The tip of a pallet fork must find its way into a pallet even when the truck arrives a little off line. This piece is the top of that tip.

- It continues a fork 170 mm wide, whose top sheet is 6 mm thick and 85 mm above the floor.
- The fork may grow by up to 100 mm in length here.
- An upright steel band, 43 mm high and 6 mm thick, follows the piece's edge underneath and joins the fork's side walls. It can be rolled to an outside radius of 50 mm or more.
- A pallet may come down on the very tip with 4.9 kN.
- Pallet timber scrapes along the edge daily.
- Two per truck, so 600 a year.

A flat piece with a shaped edge is a laser job. I use 6 mm S355, flush with the fork's top sheet, and weld it to the fork and the band.

The nose has flanks at 45°, so an offset pallet block pushes the fork aside instead of stopping it. The point and both shoulders have a 55 mm radius, which the band can be rolled to. The piece is 90 mm long.

A tapered opening, 42 mm long, lies in the middle. Near its wide end 85 mm of plate remains, and this is the weakest section. The tip load has a lever of 70 mm there. Plate and band resist it as a channel with an arm of about 30 mm: 4.9 x 70 / 30 = 11 kN, or 22 MPa in 85 x 6 mm.

The part in OpenSCAD (millimetres):

```openscad
// Toe plate.

$fn = 192;

FORK_L = 1150;
FORK_W = 170;
FORK_T = 6;
FLANGE_END_X = 1060;
TOE_R = 55;
TOE_ANGLE = 45;

TOE_L = FORK_L - FLANGE_END_X;
TOE_APEX = TOE_L - TOE_R + TOE_R / sin(TOE_ANGLE);
TOE_SHOULDER = TOE_APEX - FORK_W / 2 / tan(TOE_ANGLE);

function spoke(radius, angle) = radius * [cos(angle), sin(angle)];

function heading(start, end) = atan2(end[1] - start[1], end[0] - start[0]);

// The points of one corner: the corner itself, or the arc that rounds it.
function corner(before, point, after) =
    let (
        tip = [point[0], point[1]],
        radius = len(point) > 2 ? point[2] : 0,
        come = heading(before, point),
        go = heading(point, after),
        turn = (go - come + 540) % 360 - 180,
        side = sign(turn),
        lead = radius * tan(abs(turn) / 2),
        centre = tip - spoke(lead, come) + spoke(radius, come + 90 * side),
        steps = ceil($fn * abs(turn) / 360)
    )
    radius == 0
        ? [tip]
        : [for (i = [0 : steps]) centre + spoke(radius, come - 90 * side + turn * i / steps)];

// A polygon; a third number rounds that corner.
module outline(points) {
    n = len(points);
    polygon([
        for (i = [0 : n - 1])
            each corner(points[(i + n - 1) % n], points[i], points[(i + 1) % n])
    ]);
}

module toe_plate() {
    half = FORK_W / 2;
    translate([0, 0, -FORK_T])
        linear_extrude(height = FORK_T)
            difference() {
                outline([
                    [0, -half],
                    [TOE_SHOULDER, -half, TOE_R],
                    [TOE_APEX, 0, TOE_R],
                    [TOE_SHOULDER, half, TOE_R],
                    [0, half]
                ]);
                outline([[14, -44, 8], [56, -28, 14], [56, 28, 14], [14, 44, 8]]);
            }
}

toe_plate();
```
